A blade latch in a surgical handpiece has a push button that must return by itself. The spring sits under the button, in a plastic pocket.

Measure from the button's underside at rest, inward:
- the button moves in by 1.4 mm;
- two flat ledges lie 9.9 mm in, each from 8.5 to 11.7 mm either side of the centre, where a steel cover closes the pocket;
- between the ledges rises an arched floor of 8.5 mm radius, its top 1.7 mm in, with the blade behind it;
- the pocket is 5.4 mm wide.

The spring should press with about 5 N at rest, so the latch cannot rattle open, and with 5 to 20 N at full stroke. It meets saline, washing and steam at 134 °C. We need 2,000 a year.

Only 1.7 mm separates the resting button from the floor, and 1.4 mm of that is stroke. A coil does not fit, but a leaf arched over the floor does: 0.25 mm of strip leaves 0.05 mm when pressed.

The leaf is extra-hard stainless 301, laser-cut, formed and stress-relieved. Its feet curl into heels of 1 mm inside radius, four thicknesses, which slide outward on the ledges. It ends with the heels, 9.7 mm from the centre. They move out by an estimated 1.7 mm, so they stay clear of the cover.

The arch is formed 0.8 mm higher than it sits, for an estimated 5 N at rest and 10 N pressed, or up to 12.5 N with friction. At 10 N the crown sees 6 × 5 × 11.4 / (5.2 × 0.25²) = 1,050 MPa, about 0.55% strain; the strip bears 0.7%. The width falls from 5.2 mm at the crown to 1.3 mm at the feet, to even out the stress.

The part in CadQuery (millimetres):

```python
"""Latch spring, drawn as it sits under the resting button; it is formed 0.8 mm higher.

The crown's outside is at the origin, the feet toward +y.
LEDGE_Y and BUTTON_UNDER are measured from the blade's axis, not from this origin.
"""

from math import cos, radians, sin, tan
import cadquery as cq

DRAFT = tan(radians(0.55))
LEDGE_Y = -2
BUTTON_UNDER = -11.8
LEAF_T, LEAF_ANGLE, LEAF_LEG, LEAF_HEEL = 0.25, 80, 1.75, 1  # extra-hard strip; it ends with its heels, which stay clear of the cover
LEAF_W, LEAF_END_W, LEAF_HALF = 5.2, 1.3, 9.7  # it narrows toward the feet, for an even stress
LEAF_H = LEDGE_Y + LEAF_HALF * DRAFT - BUTTON_UNDER
LEAF_R = (LEAF_H - LEAF_T - LEAF_LEG * sin(radians(LEAF_ANGLE))) / (1 - cos(radians(LEAF_ANGLE))) - LEAF_HEEL - LEAF_T

angle = radians(LEAF_ANGLE)
arch_y = LEAF_R + LEAF_T
heel_y = arch_y - (arch_y + LEAF_HEEL) * cos(angle) + LEAF_LEG * sin(angle)
heel_z = (arch_y + LEAF_HEEL) * sin(angle) + LEAF_LEG * cos(angle)


def arch(r, a):
    """Point on the arch, at the angle a from the crown."""
    return (arch_y - r * cos(a), r * sin(a))


def heel(r, a):
    """Point on the heel, at the angle a from its end."""
    return (heel_y + r * cos(a), heel_z - r * sin(a))


half = (
    cq.Workplane("YZ")
    .moveTo(0, 0)
    .threePointArc(arch(LEAF_R + LEAF_T, angle / 2), arch(LEAF_R + LEAF_T, angle))
    .lineTo(*heel(LEAF_HEEL, angle))
    .threePointArc(heel(LEAF_HEEL, angle / 2), heel(LEAF_HEEL, 0))
    .lineTo(*heel(LEAF_HEEL + LEAF_T, 0))
    .threePointArc(heel(LEAF_HEEL + LEAF_T, angle / 2), heel(LEAF_HEEL + LEAF_T, angle))
    .lineTo(*arch(LEAF_R, angle))
    .threePointArc(arch(LEAF_R, angle / 2), arch(LEAF_R, 0))
    .close()
    .extrude(LEAF_W, both=True)
)

tip = LEAF_W / 2 - (LEAF_W - LEAF_END_W) / 2 * (LEAF_HALF + 1) / LEAF_HALF
outline = (
    cq.Workplane("XZ")
    .polyline([(-LEAF_W / 2, 0), (LEAF_W / 2, 0), (tip, LEAF_HALF + 1), (-tip, LEAF_HALF + 1)])
    .close()
    .extrude(2 * LEAF_H, both=True)
)

result = half.intersect(outline).mirror("XY", union=True)
```
